- Removable side of the housing over a capping machine's drive.
- The housing's side is flat, 580 mm long and 345 mm high. Datum: its lower front corner.
- Its opening runs from 30 to 550 mm back and from 19 to 235 mm up; the rest is seat.
- M4 threads at 17, 290 and 563 mm back, at heights 9.5 and 248.
- Inside, a 400 W motor stands upright 479 mm back, from height 72 to 320, with its fan at the top. It gives off about 130 W and needs air from this side.
- Protection IP20: no opening may pass a 12.5 mm finger.
- In the operator's view, wiped daily.
- Taken off for service by one person.
- 25 off per year.

The housing already gives a flat seat all round, so this can stay a plain sheet: stainless 304, 1.5 mm, laser-cut and polished. Without folds it polishes easily, and at 2.3 kg one person can hold it while taking out six screws.

It is 578 mm long, 1 mm short of the housing at each end, so its ends never stand proud. Corners are rounded by 2 mm. The 4.5 mm holes leave some play on the M4 threads.

The motor's heat decides the vents. Two groups of four slots lie beside it, one from about 92 to 129 mm up and one from 190 to 227 mm, so air can enter above and leave below. Each slot is 5 mm wide, well under the finger limit, and 125 mm long. Together they open about 5,000 mm².

The part in build123d (millimetres):

```python
"""Left cover.

The origin is the middle of its outer face, with x to the back, y up and z into the housing.
The brief's datum, the lower front corner of the housing's side, lies at (-290, -172.5, 1.5).
The right side's frames place the holes here too, though their x runs to the front:
the screws sit alike on both sides of the housing, and evenly before and behind its middle.
"""

from build123d import *

UP = (0, 0, 1)
DOWN = (0, 0, -1)
RIGHT = (1, 0, 0)
SIDES = (1, -1)
CLEAR = {3: 3.4, 4: 4.5, 5: 5.5, 6: 6.6, 8: 9, 10: 11, 12: 13.5}


def place(at, z=UP, x=None):
    """A frame at a point, with its z along a direction."""
    return Plane(at, x_dir=x or (RIGHT if z[2] else UP), z_dir=z).location


SKIN = 1.5
GLAND_HOLE = 20.5
HOUSING_Z, DRIVE_T = 1170, 19  # 20 plate, ground on both faces
HOUSING_W, HOUSING_Y, HOUSING_TOP = 170, (40, 620), 1515
HOUSING_H = HOUSING_TOP - HOUSING_Z
HOUSING_MID = sum(HOUSING_Y) / 2
RIGHT_COVER, LEFT_COVER = (place((s * HOUSING_W / 2, HOUSING_MID, HOUSING_Z + HOUSING_H / 2), (-s, 0, 0), (0, -s, 0)) for s in SIDES)
COVER_SCREW_Y, COVER_SCREW_Z = (HOUSING_Y[0] + 17, HOUSING_MID, HOUSING_Y[1] - 17), (HOUSING_Z + DRIVE_T / 2, 1418)
LOW_COVER_SCREWS, TOP_COVER_SCREWS = ([place((s * HOUSING_W / 2, y, z), (s, 0, 0)) for s in SIDES for y in COVER_SCREW_Y] for z in COVER_SCREW_Z)
HOUSING_ELBOW = place((HOUSING_W / 2, 565, 1215), RIGHT)
HOLES = []
POINT = 0.3


def block(x0, x1, y0, y1, z0, z1, r=0, mode=Mode.ADD):
    """A block between limits, its upright edges rounded by r."""
    with BuildSketch(Plane.XY.offset(z0)) as plan:
        with Locations(((x0 + x1) / 2, (y0 + y1) / 2)):
            RectangleRounded(x1 - x0, y1 - y0, r) if r else Rectangle(x1 - x0, y1 - y0)
    extrude(plan.sketch, z1 - z0, mode=mode)


def slab(w, d, z0, z1, r=0, mode=Mode.ADD):
    """A block centred on the z axis."""
    block(-w / 2, w / 2, -d / 2, d / 2, z0, z1, r, mode)


def slot(start, end, width, depth, way=DOWN, mode=Mode.SUBTRACT):
    """A round-ended slot between two centres, sunk that way."""
    start, end = Vector(start), Vector(end)
    with BuildSketch(Plane((start + end) / 2, x_dir=end - start, z_dir=way)) as plan:
        SlotCenterToCenter((end - start).length, width)
    extrude(plan.sketch, depth, mode=mode)


def under(frames, piece=Location(), gap=0):
    """Where holes start in a piece that lies so far under these seats, and which way they run."""
    frames = [piece.inverse() * f * Pos(0, 0, -gap) for f in frames]
    return [(f.position, -f.z_axis.direction) for f in frames]


def sink(where, kind, outline, **sizes):
    """Cuts a hole of this outline (radius, depth) at each spot."""
    with BuildPart() as cutter:
        with BuildSketch(Plane.XZ):
            Polygon((0, 0), *outline, align=None)
        revolve(axis=Axis.Z)
    add([Plane(at, z_dir=way).location * cutter.part for at, way in where], mode=Mode.SUBTRACT)
    HOLES.extend({"kind": kind, "at": at, "way": way, **sizes} for at, way in where)


def drill(where, d, depth, blind=False):
    """Plain holes, right through a wall of that depth or ending in the drill's point."""
    sink(where, "drill", [(d / 2, 0), (d / 2, depth), (0, depth + POINT * d * blind)], d=d, depth=depth, blind=blind)


conduit = False

with BuildPart() as cover:
    slab(HOUSING_Y[1] - HOUSING_Y[0] - 2, HOUSING_H, 0, SKIN, 2)
    drill(under(LOW_COVER_SCREWS[:3] + TOP_COVER_SCREWS[:3], RIGHT_COVER), CLEAR[4], SKIN)
    if conduit:
        drill(under([HOUSING_ELBOW], RIGHT_COVER), GLAND_HOLE, SKIN)
    else:
        for y in (-80, -68, -56, -44, 18, 30, 42, 54):  # vents beside the motor, out below and in above
            slot((130, y, SKIN), (250, y, SKIN), 5, SKIN)

result = cover.part
```
